Over a teaching robot's computer stand a front and a rear wall, 101 mm apart and 74 mm wide at the top, with the sides left open. The part closes the top and comes off for service. Measured from the front wall's inner face on the centreline, the walls offer M3 threads 32 mm to either side at 7 and 94 mm. A 25 mm fan, centred 71.5 mm back and about 19 mm below, draws air down onto the computer; the free ring round its hub is about 320 mm². A hand may press on the middle with 30 N. The robot is used in dry classrooms, and 600 of these are made each year.

Flat sheet is enough, because the walls' flanges already give four level seats. I use 1.52 mm 5052-H32, laser-cut, tumbled and anodised, 74 × 98 mm with 4 mm corners, so it stays 1.5 mm inside the walls' line at each end.

Eight slots of 20 × 4.5 mm let the fan draw from above. Together they open about 685 mm², twice the fan's free ring, so the lid does not throttle it. A long slot of 74 × 3.5 mm down the middle adds about 250 mm².

The slots also set the weakest section. At the row 64 mm back, 74 − 40 − 3.5 = 30.5 mm of width is left. A 30 N press in the middle bends it there with 15 × 30 = 450 N mm, which gives 450/(30.5 × 1.52²/6) = 38 MPa, far below yield.

The 3.4 mm screw holes let the lid find nuts in two separately fitted walls.

The part in OpenSCAD (millimetres):

```openscad
// Hood lid.

$fn = 96;

THIN = 1.52;
M3_HOLE = 3.4;
HOOD_W = 74;
HOOD_FRONT = 0;
HOOD_REAR = 101;
HOOD_SCREW_X = 32;
HOOD_SCREW_IN = 7;
LID_VENTS = [for (x = [-21, 21], y = [18, 36, 64, 82]) [x, y]];
LID_SCREWS = [for (y = [HOOD_FRONT + HOOD_SCREW_IN, HOOD_REAR - HOOD_SCREW_IN], x = [-HOOD_SCREW_X, HOOD_SCREW_X]) [x, y]];

middle = (HOOD_FRONT + HOOD_REAR) / 2;

module rounded_rectangle(width, height, radius) {
    offset(r = radius)
        square([width - 2 * radius, height - 2 * radius], center = true);
}

// Slot along x, measured over its round ends.
module slot(length, width) {
    hull()
        for (x = [-1, 1] * (length - width) / 2)
            translate([x, 0])
                circle(d = width);
}

module lid() {
    linear_extrude(height = THIN)
        difference() {
            translate([0, middle])
                difference() {
                    rounded_rectangle(HOOD_W, HOOD_REAR - HOOD_FRONT - 3, 4);
                    rotate(90)
                        slot(74, 3.5);
                    for (x = [-13, 13], y = [-21, 21])
                        translate([x, y])
                            circle(r = 1.3);
                }
            for (p = LID_VENTS)
                translate(p)
                    slot(20, 4.5);
            for (p = LID_SCREWS)
                translate(p)
                    circle(d = M3_HOLE);
        }
}

lid();
```
